A lamp on a circuit board must show through a sloping lid, and the lid must stay tight against water jets.
- Heights in mm are above the board; distances are from the window's centre.
- The window is 6.2 x 1.3, cut square to the board through a wall 2.4 thick. The wall slopes at 32° to the board.
- At the centre the wall's inner face is 4.0 up and its outer face 6.9 up.
- The board ends 0.1 outside the centre, so the lamp lies inward of it. Keep 1.5 free above the board.
- An unlit window lies 2.6 further inward, up the slope, and is closed by a second copy.
- The guide is fitted from inside and must not be pushed out.
- 320,000 a year.

Light has to go in at the board and come out flush with a slope, so the guide is a short clear block with a head. Polycarbonate is clear and tough, and it moulds well at this size.

The head is 6.0 x 1.1 mm, which leaves a gap of 0.1 mm all round in the window for glue. That glue makes the seal. The end is cut to the lid's slope and finishes level with its outer face.

The foot is 7.8 mm long and 2.35 mm deep, larger than the window, so it bears on the wall's inner face and cannot pass outward. It reaches 1.7 mm inward, over the lamp, but only 0.65 mm outward, where there is no board to light it. With windows 2.6 mm apart, this depth leaves 0.25 mm between the feet of neighbouring copies.

The foot starts 1.5 mm above the board, which leaves the lamp its room.

CAD program (CadQuery, mm):

```python
"""Light guide. It stands in the first row's window, which is lit; a copy further up the slope shuts the unlit window.
z runs up from the lid's underside, 0.5 below the board's top; y runs outward, and the lit window's centre is at y = 83.7."""

from math import cos, radians, sin
import cadquery as cq

CROWN = 1.2
DEPTH = 88  # from y = 0 to the lid's front, without its crown
LID_H = 10.8
LID_WALL, SLOPE_FROM, SLOPE = 2.2, 3.7, 58
STRIP_PROUD = 0.2
WINDOW_Z, WINDOW = (DEPTH - 4.3, DEPTH - 6.9), (6.2, 1.3)
GUIDE_FOOT, GUIDE_BASE, GUIDE_PLAY = (-3.9, 3.9, -1.7, 0.65), 2, 0.1  # a light guide's foot about its window's middle; the gap for its glue


def drafted(size, radius, centre, start, end, angle=2):
    """A prism with rounded corners between two levels that narrows toward the second by the draft angle."""
    outline = cq.Sketch().rect(*size).vertices().fillet(radius)
    return cq.Workplane("XY", origin=(*centre, start)).placeSketch(outline).extrude(end - start, taper=angle)


def slope(inward=0):
    """The plane of the lid's sloping front, which carries the lamp windows."""
    return cq.Workplane(
        cq.Plane((0, DEPTH + CROWN, SLOPE_FROM), xDir=(1, 0, 0), normal=(0, cos(radians(SLOPE)), sin(radians(SLOPE))))
    ).workplane(offset=-inward)


x0, x1, y0, y1 = GUIDE_FOOT
foot = drafted(
    (x1 - x0, y1 - y0), 0.3, ((x0 + x1) / 2, WINDOW_Z[0] + (y0 + y1) / 2), GUIDE_BASE, LID_H, 0.5
).cut(slope(LID_WALL).rect(60, 60).extrude(20))

light = drafted(
    [size - 2 * GUIDE_PLAY for size in WINDOW], 0.2, (0, WINDOW_Z[0]), GUIDE_BASE + 1, LID_H, 0.5
).cut(slope(-STRIP_PROUD).rect(60, 60).extrude(20))

result = foot.union(light)
```
